Each drive wheel of an indoor robot moves up and down on two upright guide rods. This piece seats a rod's lower end on the bottom plate.

Requirements:
- Rod: 12 mm ground shaft, with an M6 thread in its end. The end stands 6 mm above the plate.
- Plate: 6.35 mm steel with a 6.6 mm hole on the rod's axis. An M6 × 20 screw comes up from below into the rod.
- A rubber ring, 22 mm outside, lies round the rod with its underside 12 mm above the plate, and needs full support.
- The plate ends 14.5 mm from the rod's axis, where the wheel's bay begins.
- Load: 100 N sideways from the tyre's pull and overhang, and up to 150 N along the rod.
- The rod must be adjustable by a few tenths until the wheel slides freely.
- 800 a year, dry indoor use.

Everything here is round about one axis, so I turn it from 6061-T6 bar. The socket and its upper face are cut in one chucking, which keeps them square; the piece is parted off and faced from behind.

The outside is 28 mm. That carries the whole 22 mm ring and ends half a millimetre inside the plate's edge. The height is 12 mm, as the ring asks.

A 12 mm socket, 6 mm deep, holds the ground shaft. Its wall bears 100 N on 12 × 6 mm, about 1.4 MPa. The 6 mm left below is clamped between rod and plate. Plate and floor take 12.35 mm of the screw, so 7.65 mm reaches into the rod.

The through hole is 6.6 mm, like the plate's, so foot and rod can shift together before the screw is tightened. A 0.5 mm countersink leads the rod in, and the outer edges have the same chamfer.

CAD program (build123d, mm):

```python
"""Rod foot."""

from build123d import *

ROD_D = 12
SOCKET = 6
BLOCK_H = 12
BLOCK_W = 28
EDGE = 0.5
CLEAR = {3: 3.4, 4: 4.5, 5: 5.5, 6: 6.6, 8: 8.4}  # clearance holes
ON_FLOOR = (Align.CENTER, Align.CENTER, Align.MIN)

with BuildPart() as foot:
    Cylinder(BLOCK_W / 2, BLOCK_H, align=ON_FLOOR)
    chamfer(foot.edges().filter_by(GeomType.CIRCLE), EDGE)
    with Locations((0, 0, BLOCK_H)):
        CounterBoreHole(CLEAR[6] / 2, ROD_D / 2, SOCKET)
        CounterSinkHole(CLEAR[6] / 2, ROD_D / 2 + EDGE, EDGE, 90)

result = foot.part
```
